A drone's battery needs a rigid body round its cells. Insulated, the block of twelve pouch cells measures 125.1 x 79.4 mm and is 213 mm long, and its tabs, their links and a cover take 6 mm more at one end. Foam pads go round it, 4.2 mm thick at the sides and 3.5 mm above and below when squeezed. The pack slides on plastic rails at its four long edges; these leave 138 mm between their lips and 96 mm between their running faces, and cover the outer 10.5 mm of the pack's width at each side. Moulded caps close both ends. The full pack weighs 6 kg and meets rain, sand and hard landings, which press it down with 2.1 kN. 300 packs a year.

The section is the same from end to end, so I extrude it in 6063-T6, saw it to 220 mm and anodise it. That gives a closed tube without a seam for water.

It is 137 mm wide and 95 mm high at the edges, so it has 1 mm of play between the rails both ways. Only the edges run on the rails. Between them the top and bottom lie 2.5 mm further in, which saves metal. The wall is 1.8 mm, and the room inside is 133.4 x 86.4 mm, just what cells and squeezed pads need.

The thicker corners hold four 1.7 mm ports for tapping screws, which draw the caps on. A 1 mm slit opens each port to the inside, so the die needs no separate core for it. But water that creeps past a screw would reach the cells through the slit, so the screws go in with sealant under their heads. The room's corners are cut off aslant to keep metal round the ports.

The part in OpenSCAD (millimetres):

```openscad
// Battery sleeve.

$fn = 96;

PILOT = 1.7;  // 2.2 mm tapping screws
PACK_HALF = 68.5;
PACK_HIGH = 45;
RUNNER_IN = 53;
RUNNER_HIGH = 47.5;
PACK_WALL = 1.8;
SLEEVE_Y = [-113, 107];

// the corner screws, their slits' width, and the reach from their axes to the
// room's slant walls, which stay 2 mm from the insulated cells, and to the slits' ends
PORT = [65, 44];
PORT_SLIT = 1;
PORT_REACH = [2.7, 3.9];

CORNERS = [[-1, -1], [1, -1], [1, 1], [-1, 1]];

function reversed(points) = [for (i = [len(points) - 1 : -1 : 0]) points[i]];

// A closed outline from its half at positive u.
function both_sides(half) = concat(half, [for (p = reversed(half)) [-p[0], p[1]]]);

// A closed outline from its points in the first quadrant.
function quartered(corner) =
    both_sides(concat([for (p = reversed(corner)) [p[0], -p[1]]], corner));

// Inner and outer corners are both rounded.
module pack_outline(radius = 2.5) {
    offset(r = radius)
        offset(r = -2 * radius)
            offset(delta = radius)
                polygon(quartered([
                    [PACK_HALF, RUNNER_HIGH],
                    [RUNNER_IN + 2.5, RUNNER_HIGH],
                    [RUNNER_IN, PACK_HIGH]
                ]));
}

// The inside, whose corners are cut off at reach from the screws.
module pack_room(reach, radius) {
    x = PACK_HALF - PACK_WALL;
    y = PACK_HIGH - PACK_WALL;
    corner = PORT[0] + PORT[1] - reach * sqrt(2);
    offset(r = radius)
        offset(delta = -radius)
            polygon(quartered([[x, corner - x], [corner - y, y]]));
}

// A screw's pilot hole, with its slit towards the room.
module port() {
    circle(d = PILOT);
    translate([0, -PORT_SLIT / 2])
        square([PORT_REACH[1], PORT_SLIT]);
}

module battery_sleeve() {
    linear_extrude(height = SLEEVE_Y[1] - SLEEVE_Y[0])
        difference() {
            pack_outline();
            pack_room(PORT_REACH[0], 1.5);
            for (c = CORNERS)
                translate([c[0] * PORT[0], c[1] * PORT[1]])
                    rotate(atan2(-c[1], -c[0]))
                        port();
        }
}

battery_sleeve();
```
